A camera housing on a boat's deck needs a seal under it that keeps rain, spray and short immersion out of a cable opening. From the camera's axis, the deck's opening is 88 mm across and the housing's round foot 128 mm; three solid feet, 7 mm in diameter, stand on the deck at a radius of 52 mm, evenly spaced with one straight ahead, and hold the housing 5.5 mm above the deck whatever the screws' torque. The housing is open below: its foot is a rim 2.5 mm wide, and inside the rim, level with it, lies a plate 116 mm across that carries the feet. The slot of 3.5 mm between the two leads through the housing to the opening. It sees sun and salt, the deck is a formed plastic shell that isn't truly flat, and 300 are needed a year.

With the gap fixed at 5.5 mm by the feet, the free choices are the material and its thickness. A solid rubber ring would need more force than three small screws give, and would bend the thin deck. Closed-cell EPDM sponge seals at low pressure and stands the weather.

At 8 mm it is squeezed by 31 %, and if the deck dips by half a millimetre it still keeps 25 %.

The ring follows both neighbours: 128 mm outside, level with the housing, and 88 mm inside, level with the opening, which makes it 20 mm wide. The three feet pass through holes of 7.6 mm, so they stand on the deck and not on sponge. Outside each hole 8 mm of sponge remains, and 4 mm inside, so on the deck the seal runs unbroken round the feet. Against the housing only the rim keeps water out, on the outermost 2.5 mm of the sponge. The play in the holes lets the ring shift by 0.3 mm, which leaves 2.2 mm under the rim: unbroken, but narrow, so the ring is centred with care and its edge must be free of nicks. I cut it by laser from sheet; the outline needs no tool.

The part in FreeCAD (millimetres):

```python
"""Camera gasket."""

import math
import FreeCAD as App
import Part
from FreeCAD import Vector

BASE_R = 64
BASE_SCREW_R = 52
CAMERA_GASKET_T = 8  # the white ring under the base
CHASSIS_FOOT = 7, 5.5  # three feet stand on the deck and set its squeeze
CAMERA_HOLE = 88
BASE_SCREWS = [(BASE_SCREW_R * math.cos(math.radians(a)), BASE_SCREW_R * math.sin(math.radians(a))) for a in (90, 210, 330)]

gasket = Part.makeCylinder(BASE_R, CAMERA_GASKET_T)
gasket = gasket.cut(Part.makeCylinder(CAMERA_HOLE / 2, CAMERA_GASKET_T))
for x, y in BASE_SCREWS:
    gasket = gasket.cut(Part.makeCylinder(CHASSIS_FOOT[0] / 2 + 0.3, CAMERA_GASKET_T, Vector(x, y, 0)))

result = gasket
Part.show(result)
```
